Sliding this carrier into a quadcopter's tail connects the battery. Datum: the craft's middle at floor level, y forward.
- Carries a soft cell, 19 x 31 x 7.5. Its last 3.5 mm is a circuit board standing 1 mm clear below.
- Carries a plug 5.8 x 3.4 x 8.7 with a rear flange 6.8 x 0.8 x 3.8. It points forward at z = 17.75, its back at y = -23.4.
- Bay: floor at z = 5, sides 22.4 apart, end stop at y = 12, ledges above at z = 12.5.
- A sprung barb in the floor, 5 wide and 0.8 high, lies from y = -17 to -19.9. It lets go at about 7 N.
- The tail's opening is 11.6 wide at its top, z = 20.6. Behind y = -12.5 the sides are open to the fingers below z = 12.5.
- No force may go through cell or wires.
- 100,000 a year.

The pull of two fingers, the barb and the plug must all meet in one stiff piece, so the cell lies in an ABS tub with 1.1 mm walls. It is 22 mm wide, with its rim at z = 12.3, which leaves 0.2 mm to the bay's sides and ledges. The walls' front ends are ramped, 3 mm long and 1 mm deep, to find their way under the ledges.

At the tail a tower 9.2 mm wide rises to 19.6. Two cheeks with a slot hold the plug's flange, so the push of plugging in goes into the tray.

The barb enters a window of 5.6 x 3.2 mm in the floor. It lies behind the soft pouch, under the raised circuit board, and the 0.8 mm barb stays within the floor's thickness.

Three ribs on each side, 1.2 mm proud, give the fingers a grip. The mould parts at the rim, and its core forms the inside and the tower.

The model, in CadQuery:

```python
"""Cell tray."""

import math
import cadquery as cq

WALL = 1.0
DRAFT = 1.0
SEAM = 20  # height at which the shells meet
BELLY = 4
FLOOR = BELLY + WALL
BAY_HALF = 11.2
BAY_END = 12
GRIP_TOP = 12.5
CATCH_W = 6
BARB_Y, BARB_H, BARB_ANGLE, BARB_LAND, BARB_RAMP = -17, 0.8, 55, 0.5, 1.8  # it presses with 2 N while the tray passes, and lets go at 7 N
TRAY_TAIL, TRAY_WALL, TRAY_PLAY = -24.6, 1.1, 0.2
TRAY_HALF, TRAY_TOP = BAY_HALF - TRAY_PLAY, GRIP_TOP - TRAY_PLAY
TRAY_CORNERS, TRAY_EDGE, TRAY_LEAD_IN = (2, 3.5), 1.4, (3, 1)  # front and rear corners, lower edge, ramp on the walls' front ends
TRAY_GRIPS, TRAY_GRIP_W, TRAY_GRIP_OUT = [-15.1, -17.5, -19.9], 1.3, 1.2  # ribs for finger and thumb
TOWER_HALF, TOWER_L, TOWER_TOP = 4.6, 3.2, 19.6  # holds the plug by its flange
FLIGHT_Z = SEAM
CELL_Z = FLOOR + TRAY_WALL
PLUG_W = 5.8
PLUG_FLANGE = (6.8, 0.8, 3.8)
SOCKET_H = 4.5
PLUG_Z, PLUG_BACK = FLIGHT_Z - SOCKET_H / 2, TRAY_TAIL + TRAY_WALL + 0.1  # the tray meets its stop 0.3 before the plug would bottom


def tan(degrees):
    return math.tan(math.radians(degrees))


def rib(width, length, z0, z1):
    """A rib whose crest, width by length, lies at z0, drafted toward its root at z1."""
    grow = 2 * abs(z1 - z0) * tan(DRAFT / 2)
    return (
        cq.Workplane("XY", origin=(0, 0, z0))
        .rect(width, length)
        .workplane(offset=z1 - z0)
        .rect(width + grow, length + grow)
        .loft(ruled=True)
    )


def tray_form(wall):
    """The tray as one solid, or the room that lies wall inside it."""
    plan = (
        cq.Sketch()
        .rect(2 * (TRAY_HALF - wall), BAY_END - TRAY_TAIL - 2 * wall)
        .vertices(">Y")
        .fillet(TRAY_CORNERS[0] - wall)
        .reset()
        .vertices("<Y")
        .fillet(TRAY_CORNERS[1] - wall)
        .reset()
    )
    return (
        cq.Workplane("XY", origin=(0, (BAY_END + TRAY_TAIL) / 2, TRAY_TOP))
        .placeSketch(plan)
        .extrude(FLOOR + wall - TRAY_TOP, taper=DRAFT)
        .faces("<Z")
        .edges()
        .fillet(TRAY_EDGE - wall)
    )


def tray_lead_in():
    """What the ramp takes off the walls' front ends."""
    long, deep = TRAY_LEAD_IN
    return (
        cq.Workplane("YZ")
        .polyline([(BAY_END - long, TRAY_TOP), (BAY_END + long, TRAY_TOP - 2 * deep), (BAY_END + 2 * long, TRAY_TOP)])
        .close()
        .extrude(4 * TRAY_HALF, both=True)
    )


def make_cell_tray():
    """Takes the sliding, the catch and the fingers' pull off the pouch, and carries its plug."""
    flange_w, flange_t, flange_h = PLUG_FLANGE
    cheek_w, cheek_l, barb_l = TOWER_HALF - PLUG_W / 2 - 0.1, TOWER_L - 0.6, BARB_H / tan(BARB_ANGLE) + BARB_LAND + BARB_RAMP
    tray = tray_form(0).cut(tray_form(TRAY_WALL)).cut(tray_lead_in())

    grip = rib(1.8, TRAY_GRIP_W, FLOOR + TRAY_EDGE, TRAY_TOP)
    for side in (-1, 1):
        for y in TRAY_GRIPS:
            tray = tray.union(grip.translate((side * (TRAY_HALF + TRAY_GRIP_OUT - 0.9), y, 0)))

    # the tower: a back plate, and two cheeks with a slot for the flange
    back = rib(2 * TOWER_HALF, TRAY_WALL, TOWER_TOP, TRAY_TOP)
    tray = tray.union(back.translate((0, TRAY_TAIL + TRAY_WALL / 2, 0)))
    cheek = rib(cheek_w, cheek_l, TOWER_TOP, CELL_Z - 0.1)
    for side in (-1, 1):
        tray = tray.union(cheek.translate((side * (TOWER_HALF - cheek_w / 2), TRAY_TAIL + TOWER_L - cheek_l / 2, 0)))
    slot = rib(flange_w + 0.2, flange_t + 0.2, PLUG_Z - flange_h / 2, SEAM)
    tray = tray.cut(slot.translate((0, PLUG_BACK + flange_t / 2, 0)))

    # the barb's window lies behind the pouch's end
    window = rib(CATCH_W - 0.4, barb_l + 0.3, FLOOR - 0.1, CELL_Z + 0.1)
    return tray.cut(window.translate((0, BARB_Y - barb_l / 2 - 0.1, 0)))


result = make_cell_tray()
```
